Two servos stick out of the back of a robot hand's palm, and people will grab them. We need a cover that goes on from behind after the servos are fitted.

Datum: x from the hand's middle, y toward the back, z toward the fingertips. The cases fill x 17 to 51 on each side, y 89.75 to 136.25, z 117.5 to 146. A deck lies on top of them with its underside at z 146. It has two M3 clearance holes at x ±9.6, y 141, with the heads above. The palm's side blocks end at y 100.

Each servo has two plugs in its outer face, at y 117, z 120.25 and 143.25, which are fitted after the cover. Leads pass on both sides and need a place to be tied. The servos warm up to 50 °C and need air. The cover carries only handling loads. Stay within y 150 and x ±85. 100 a year.

Nothing here carries a working load, so I print it light in PLA: 20% infill with three perimeters, standing on its floor. The 50 °C limit suits the material, and 100 a year needs no tool.

It is a tray that slides on from the back. The floor is 4 mm thick and starts 0.2 mm behind the palm's blocks. Side walls of 3 mm stand 1 mm outside the servos, and the rear wall stands 0.5 mm behind them. The rear wall runs up to the deck and is 10 mm deep there, which gives room for two M3 heat-set inserts under the deck's holes.

Large openings under and behind each servo let the warm air out. A 14 mm gap in each side wall, centred on y 117, lets the plugs in once the cover is on. An ear on each side has a 2.5 mm hole for tying the leads.

The part in FreeCAD (millimetres):

```python
"""Bottom housing. Slides over the middle and ring tendon servos from the back."""

import FreeCAD as App
import Part
from FreeCAD import Vector

XM_L = 46.5
XM_NOSE = 11.25
XM_TAIL = XM_L - XM_NOSE
XM_SOCKET_AT = (11.5, -16)
PLAY = 0.2
BLOCK_Y = (42, 89, 100)
BLOCK_STEP_X = 81.5
TOWER_X = (61.7, 66)
DECK_Y = (60, 130, 147)
DECK_Z = (146, 150.5)
INNER_T_AT = (17, 101)
HOUSING_BACK, HOUSING_FLOOR, HOUSING_WALL_X, HOUSING_SCREWS = 141, (103, 107), (52, 55), (-9.6, 9.6)
HOUSING_SCREW_Y = 141
VENT_X = (18, 50.5)
VENT_Y = (105, 132)
Z = Vector(0, 0, 1)


def block(x, y, z):
    return Part.makeBox(abs(x[1] - x[0]), abs(y[1] - y[0]), abs(z[1] - z[0]), Vector(min(x), min(y), min(z)))


def rod(starts, direction, d, length):
    return [Part.makeCylinder(d / 2, length, Vector(*p), direction) for p in starts]


def insert_holes(mouths, inward, d):
    """For heat-set inserts 4 long."""
    return rod(mouths, inward, d + 1, 5)


rear, sockets = INNER_T_AT[1] + XM_TAIL + 0.5, INNER_T_AT[1] - XM_SOCKET_AT[1]
housing = block((-BLOCK_STEP_X, BLOCK_STEP_X), (BLOCK_Y[2] + PLAY, HOUSING_BACK), HOUSING_FLOOR)
added = [block((-TOWER_X[0], TOWER_X[0]), (rear, DECK_Y[2]), (HOUSING_FLOOR[0], DECK_Z[0]))]
removed = []
for side in (-1, 1):
    across = lambda *xs: [side * x for x in xs]
    added += [
        block(across(*HOUSING_WALL_X), (BLOCK_Y[2] + PLAY, rear), (HOUSING_FLOOR[1], DECK_Z[0])),
        block(across(HOUSING_WALL_X[1], TOWER_X[0]), (DECK_Y[1], rear), (HOUSING_FLOOR[1], DECK_Z[0])),
        block(across(TOWER_X[0], BLOCK_STEP_X), (DECK_Y[1], DECK_Y[2] - 4), (111.5, 118.5)),  # an ear to tie the leads to
    ]
    removed += rod([(side * 73, DECK_Y[1] + 6, 111.5)], Z, 2.5, 7)
    # vents under and behind the servo, and an opening for its plugs
    removed += [
        block(across(*VENT_X), VENT_Y, HOUSING_FLOOR),
        block(across(INNER_T_AT[0], VENT_X[1]), (rear, DECK_Y[2]), (HOUSING_FLOOR[1] + 2, DECK_Z[0] - 4)),
        block(across(VENT_X[1], HOUSING_WALL_X[1] + 1), (sockets - 7, sockets + 7), (HOUSING_FLOOR[0], DECK_Z[0])),
    ]
removed += insert_holes([(x, HOUSING_SCREW_Y, DECK_Z[0]) for x in HOUSING_SCREWS], -Z, 3)

housing = housing.multiFuse(added).removeSplitter()
result = housing.cut(removed).removeSplitter()
Part.show(result)
```
